Design a peg for the outside of a machine's 1.5 mm steel side panel; each machine has two, so 240 a year. One holds a 0.4 kg hand pendant by a loop 10 thick, with an opening 48 wide and 20 high, that hangs 8 to 18 off the panel and must lift off with one hand. The other holds three turns of 5 mm cable side by side, between 4.5 and 21.5 off the panel. The peg is fixed from inside through a 4.5 mm hole, and gets handled with paste on the fingers.

Both jobs need a round neck with a rim at each end, so one shape serves. The neck is 8 across and runs from 3 to 23 off the panel, which holds the three turns of cable with 1.5 to spare at each side.

The outer rim is 16 across. It stops the loop from sliding off, yet passes the 20 high opening once the pendant is lifted. The inner rim, also 16, spreads the load on the thin panel.

An M4 thread 9 deep enters from the panel side. An M4 x 8 screw reaches 6.5 into it, and the neck keeps 2 mm of wall round the thread. Stainless 303 turns easily and needs no coating that cable and loop would wear off. It is turned, drilled and tapped in one chucking, then parted off and faced.

The part in build123d (millimetres):

```python
"""Pendant peg."""

import math
from build123d import *

UP = (0, 0, 1)
CUT = Mode.SUBTRACT
PITCH = {3: 0.5, 4: 0.7, 5: 0.8, 6: 1, 8: 1.25, 12: 1.75, 16: 2}  # ISO 261 coarse threads
DRILL_ANGLE = 140


def facing(point, way):
    """The place of a screw or drill that bears at point and goes in along way."""
    return Plane(point, z_dir=-Vector(way)).location


def turn(profile, mode=Mode.ADD, plane=Plane.XZ):
    """Revolves (diameter, height) corners about the plane's y axis."""
    with BuildSketch(plane) as half:
        Polygon(*((d / 2, z) for d, z in profile), align=None)
    revolve(half.sketch, Axis(plane.origin, plane.y_dir), mode=mode)


def drill(points, way, *steps, tip=False, lead=0, sink=0):
    """Holes from the points along way; steps are (diameter, depth) from the mouth inward."""
    profile, top = [(0, 0)], 0
    for d, depth in steps:
        profile += [(d / 2, top), (d / 2, depth)]
        top = depth
    profile.append((0, top + tip * d / 2 / math.tan(math.radians(DRILL_ANGLE / 2))))
    if cone := lead or sink and (sink - steps[0][0]) / 2:
        profile[1:2] = [(steps[0][0] / 2 + cone, 0), (steps[0][0] / 2, cone)]
    tool = Solid.revolve(Face(Wire.make_polygon([(r, 0, -depth) for r, depth in profile])), 360, Axis.Z)
    with Locations(*(facing(point, way) for point in points)):
        add(tool, mode=CUT)


def tap_blind(points, way, m, depth):
    drill(points, way, (m, depth), (m - PITCH[m], depth + 3 * PITCH[m]), tip=True)


PEG_PROFILE, PEG_TAP = [(0, 0), (16, 0), (16, 3), (8, 3), (8, 23), (16, 23), (16, 25.5), (15, 26), (0, 26)], 9

with BuildPart() as peg:
    turn(PEG_PROFILE)
    tap_blind([(0, 0, 0)], UP, 4, PEG_TAP)

result = peg.part
```
